Four springy wires carry the moving lens of an optical pickup, and this fixed part supports their rear ends, holds gel round them and limits the lens's upward travel. Take x from the lens axis and heights from the steel base that it stands on. The wires run at heights 1.8 and 5.4 mm, 4.65 mm to each side at x 0 and spreading 6° toward the rear, where a 14.6 × 5.6 mm circuit board is glued upright at x −12.7 and soldered. Steel yokes with magnets stand at x ±3.0 to ±7.7, 5 mm wide and 5.8 mm high. The holder sweeps to 5.6 mm either side, its end bumpers rest at height 5.3 mm, out to x ±4.9, and must stop after rising 0.8 mm. The disc spins at 8.3 mm; a motor of radius 13 mm stands 21.2 mm to one side. Make 1,000,000 a year for air at 60 °C.

Soldering happens right beside this part, so it is moulded in PPS with 40% glass, which stands the heat and stays stiff. Every hollow opens straight up or down, and a two-plate mould without slides is enough.

Two boxes at the rear hold the wires. The lower channels open downward and the upper ones upward, with a 1.6 mm web between them. A dam with a 0.6 mm slit lets each wire through and keeps gel from the board.

Bridges 1 mm thick span the yokes, with about 0.3 mm round yokes and magnets. A 1.3 mm hole in each bridge lets glue run down onto the steel. From each bridge a finger, 1.2 mm wide, reaches in over the holder's bumper. Its underside at 6.1 mm gives the 0.8 mm of travel.

The side walls start 5.9 mm out, clear of the holder, and are waisted to 6.9 mm, which leaves 1.3 mm to the motor. At 7.1 mm the top is 1.2 mm below the disc. The bridges carry a fine grain.

CAD program (CadQuery, mm):

```python
"""Actuator frame."""

from math import hypot, radians, tan
import cadquery as cq

DRAFT = 0.5
PLAY = 0.3  # round what is stamped, welded, or set before it is bonded
SIDES = (1, -1)
FLOOR_Z = 11
SHEET = 0.8
TILT_GAP = 0.2
BASE_Z = FLOOR_Z + TILT_GAP
FRAME_Z = BASE_Z + SHEET
INNER_LEG_X = 3
OUTER_LEG_X = 6.9
YOKE_H = 5.8
MAGNET = (1.5, 5, 4)  # both turn their north pole to the lens and give 0.4 T in the gap
FRAME_H, ROOF_Z, BAR_H, SHOULDER_H, SIDE_H, SADDLE_H = 7.1, YOKE_H + PLAY, 6.5, 6.2, 4.4, 3.7
REAR_X, BRIDGE_X, REAR_BRIDGE_X, REAR_BRIDGE_Y = -12.7, 5.2, -8.9, 4.1
FRONT_BRIDGE = [(9.1, 8.3), (7.2, 8.3), (BRIDGE_X, 7.1)]  # one half
# The side wall and the shoulder are overlapping convex plans, so their inner corners stay sharp under draft
SIDE_WALL = [
    [(-8.5, 6.9), (7.5, 6.9), (7.5, 8.2), (-8.5, 8.2)],
    [(-5.7, 5.9), (7.5, 5.9), (7.5, 8.2), (-7.31, 8.2)],
]
WAIST_Y, WAIST_R, SADDLE_X = 6.9, 18, (2, 3)
BOX_X, BOX_Y, CHANNEL_Y, GEL_X = (REAR_X, -8), (3.9, 7.3), (4.9, 6.8), (-10.6, -8.1)
SHOULDER = [
    [(REAR_X, 7), (-8, 7), (-8, 8.1), (REAR_X, 8.1)],
    [(-10.2, 7), (-8, 7), (-8, 8.4), (-8.8, 8.4)],
    [(REAR_X, 7), (-10.7, 7), (-12.1, 8.4), (REAR_X, 8.4)],
]
BAR_X, SPINE_W, STUB_W = (-11.8, -10.8), 1.4, 2.2
DAM_X, DAM_H, DAM_SLIT, GEL_H = (-11.9, -11.3), 6.7, 0.6, 2
FINGER_W, BRIDGE_BEVEL = 1.2, 0.35
GLUE_HOLE_X, GLUE_HOLE_D, GLUE_CUP_D = 7.1, 1.3, 2
CORNER_RECESS, CORNER_PIP, PIP_D = ((7.5, 9.2), (6.4, 7.8)), (8.2, 7.1), 0.5
SPINE_PIP_X, SADDLE_PIP_Y, SPINE_PAD = -12, 6.4, ((-9.8, 0), 1.1)
TOOL_MARKS, TOOL_MARK_D = [(-5, -6.7), (4.2, -6.6), (-7.3, -7.5)], 0.9
BRIDGE_CORING, SMOOTH_PATCH = ((6.2, 8.1), (3.8, 6.2)), (6.1, 1.4)
GRAIN_FIELDS, GRAIN_PITCH, GRAIN_DEPTH = [((-8.6, -5.6), 3.8), ((5.6, 8.8), 5.8)], 0.5, 0.1
FOCUS_STROKE = 0.8
HOLDER_H = 4
HOLDER_Z = FRAME_Z + ROOF_Z - FOCUS_STROKE - HOLDER_H
DRIVE_Z, WIRE_GAP = 2.3, 3.6  # tracking force, centre of mass and the middle of the wires all lie at this height
COIL_Z = HOLDER_Z + DRIVE_Z
WIRE_Y = 4.65
WIRE_ANGLE = 6
WIRE_Z = [COIL_Z + side * WIRE_GAP / 2 for side in SIDES]


def both(half):
    return -half, half


def mirrored(half):
    return half + [(x, -y) for x, y in reversed(half)]


def wire_y(x):
    return WIRE_Y - x * tan(radians(WIRE_ANGLE))


def prism(corners, z0, z1, draft=0):
    """Extrudes a convex plan from z0 to z1, narrowing by the draft."""
    return cq.Workplane("XY", origin=(0, 0, z0)).polyline(corners).close().extrude(z1 - z0, taper=draft)


def block(x, y, z0, z1, draft=0):
    """Extrudes an oblong from z0 to z1, narrowing by the draft."""
    return (
        cq.Workplane("XY", origin=(sum(x) / 2, sum(y) / 2, z0))
        .rect(abs(x[1] - x[0]), abs(y[1] - y[0]))
        .extrude(z1 - z0, taper=draft)
    )


def peg(at, d, z0, z1):
    return cq.Workplane("XY", origin=(*at, z0)).circle(d / 2).extrude(z1 - z0)


def wire_channel(side, z0, z1):
    """A wire's channel, with the slit dam behind the gel."""
    middle = wire_y(sum(DAM_X) / 2)
    y = [side * y for y in CHANNEL_Y]
    slit_y = [side * middle + y for y in both(DAM_SLIT / 2)]
    return (
        block((BOX_X[0] - 0.3, DAM_X[0]), y, z0, z1, DRAFT)
        .union(block((DAM_X[1], BOX_X[1] + 0.1), y, z0, z1, DRAFT))
        .union(block((DAM_X[0] - 0.3, DAM_X[1] + 0.3), slit_y, z0, z1, DRAFT))
    )


def grain_spots():
    """Staggered places of the grain on the two bridges."""
    for (x0, x1), half in GRAIN_FIELDS:
        rows, columns = int(half / GRAIN_PITCH - 0.5), int((x1 - x0) / GRAIN_PITCH + 0.01)
        for row in range(-rows, rows + 1):
            count = columns - row % 2
            for column in range(count):
                x, y = (x0 + x1 + (2 * column + 1 - count) * GRAIN_PITCH) / 2, row * GRAIN_PITCH
                off_patch = max(abs(x) - SMOOTH_PATCH[0], abs(y) - SMOOTH_PATCH[1])
                if off_patch > GRAIN_PITCH / 2 and hypot(abs(x) - GLUE_HOLE_X, y) > GLUE_CUP_D / 2 + 0.9 * GRAIN_PITCH:
                    yield x, y


def make_frame():
    # One side wall with its wire box, then the other
    waist = cq.Solid.makeCone(
        WAIST_R, WAIST_R + SIDE_H * tan(radians(DRAFT)), SIDE_H, pnt=cq.Vector(0, WAIST_Y + WAIST_R, 0)
    )
    saddle = (
        cq.Workplane("XZ")
        .polyline([(-SADDLE_X[1], SIDE_H), (-SADDLE_X[0], SADDLE_H), (SADDLE_X[0], SADDLE_H), (SADDLE_X[1], SIDE_H)])
        .close()
        .extrude(-9)
    )
    frame = prism(SIDE_WALL[0], 0, SIDE_H, DRAFT).union(prism(SIDE_WALL[1], 0, SIDE_H, DRAFT))
    frame = frame.cut(cq.Workplane(obj=waist)).cut(saddle)
    frame = frame.union(block(BOX_X, BOX_Y, 0, FRAME_H, DRAFT))
    frame = frame.cut(block(BOX_X, (BOX_Y[0], BOX_Y[0] + 0.5), BAR_H, FRAME_H))
    for corners in SHOULDER:
        frame = frame.union(prism(corners, 0, SHOULDER_H, DRAFT))
    frame = frame.mirror("XZ", union=True)

    # Bridges over the magnets, and the rear bar and spine
    frame = frame.union(block((REAR_BRIDGE_X, -BRIDGE_X), both(REAR_BRIDGE_Y), 0, FRAME_H, DRAFT))
    bridge = prism(mirrored(FRONT_BRIDGE), 0, FRAME_H, DRAFT)
    frame = frame.union(bridge.edges(">Z").edges("not (|X or |Y)").chamfer(BRIDGE_BEVEL))
    frame = frame.union(block(BAR_X, both(BOX_Y[0] + 0.3), 0, BAR_H, DRAFT))
    frame = frame.union(block((REAR_X, BAR_X[1]), both(STUB_W / 2), 0, BAR_H, DRAFT))
    spine = (REAR_X, REAR_BRIDGE_X + 0.5), both(SPINE_W / 2)
    frame = frame.union(block(*spine, 0, SHOULDER_H, DRAFT))
    frame = frame.cut(block(*spine, SHOULDER_H, FRAME_H))

    # Open to the frame's underside: magnet pockets, lower wire channels and coring
    (core_x0, core_x1), (core_y0, core_y1) = BRIDGE_CORING
    coring = cq.Sketch().rect(core_x1 - core_x0, core_y1 - core_y0).vertices().fillet(0.3).reset()
    for side in SIDES:
        pocket_x = side * (INNER_LEG_X - 0.3), side * (OUTER_LEG_X + SHEET + PLAY)
        frame = frame.cut(block(pocket_x, both(MAGNET[1] / 2 + PLAY), 0, ROOF_Z, DRAFT))
        frame = frame.cut(wire_channel(side, 0, WIRE_Z[1] + GEL_H / 2 - FRAME_Z))
        frame = frame.cut(
            cq.Workplane("XY", origin=((core_x0 + core_x1) / 2, side * (core_y0 + core_y1) / 2, 0))
            .placeSketch(coring)
            .extrude(SHOULDER_H, taper=DRAFT)
        )

    for side in SIDES:
        frame = frame.cut(wire_channel(side, FRAME_H, WIRE_Z[0] - GEL_H / 2 - FRAME_Z))
        gel_y = side * (CHANNEL_Y[0] + 0.1), side * (CHANNEL_Y[1] - 0.1)
        frame = frame.cut(block((DAM_X[1] + 0.1, GEL_X[0]), gel_y, 0, FRAME_H))
        frame = frame.cut(block(DAM_X, [side * y for y in CHANNEL_Y], DAM_H, FRAME_H))
        finger_x = side * INNER_LEG_X, side * (BRIDGE_X + 0.2)
        frame = frame.union(block(finger_x, both(FINGER_W / 2), ROOF_Z, FRAME_H - 0.1))
        frame = frame.cut(block(CORNER_RECESS[0], [side * y for y in CORNER_RECESS[1]], BAR_H, FRAME_H))
    glue_holes = [(x, 0) for x in both(GLUE_HOLE_X)]
    frame = (
        frame.copyWorkplane(cq.Workplane("XY", origin=(0, 0, FRAME_H)))
        .pushPoints(glue_holes)
        .cboreHole(GLUE_HOLE_D, GLUE_CUP_D, 0.3)
    )

    # Pips, the pad on the spine and the round marks of the tool
    on_dam = [(sum(DAM_X) / 2, wire_y(sum(DAM_X) / 2) + y, DAM_H) for y in both(DAM_SLIT)]
    pips = [(x, side * y, z) for x, y, z in ((0, SADDLE_PIP_Y, SADDLE_H), (*CORNER_PIP, BAR_H), *on_dam) for side in SIDES]
    for at in [(SPINE_PIP_X, 0, SHOULDER_H), *pips]:
        pip = cq.Solid.makeCone(PIP_D / 2, PIP_D / 4, 0.3, pnt=cq.Vector(*at))
        frame = frame.union(cq.Workplane(obj=pip))
    frame = frame.union(peg(*SPINE_PAD, SHOULDER_H, SHOULDER_H + 0.2))
    for at in TOOL_MARKS:
        frame = frame.cut(peg(at, TOOL_MARK_D, SIDE_H - 0.3, SIDE_H))

    grain_z = FRAME_H - GRAIN_DEPTH
    smooth = block(both(SMOOTH_PATCH[0]), both(SMOOTH_PATCH[1]), grain_z, FRAME_H)
    for at in glue_holes:
        smooth = smooth.union(peg(at, GLUE_CUP_D + 0.4, grain_z, FRAME_H))
    for x, half in GRAIN_FIELDS:
        frame = frame.cut(block(x, both(half), grain_z, FRAME_H).cut(smooth))
    grain = (
        cq.Workplane("XY", origin=(0, 0, grain_z))
        .pushPoints(list(grain_spots()))
        .polygon(4, 0.9 * GRAIN_PITCH)
        .extrude(GRAIN_DEPTH, taper=45)
    )
    return frame.union(grain)


result = make_frame()
```
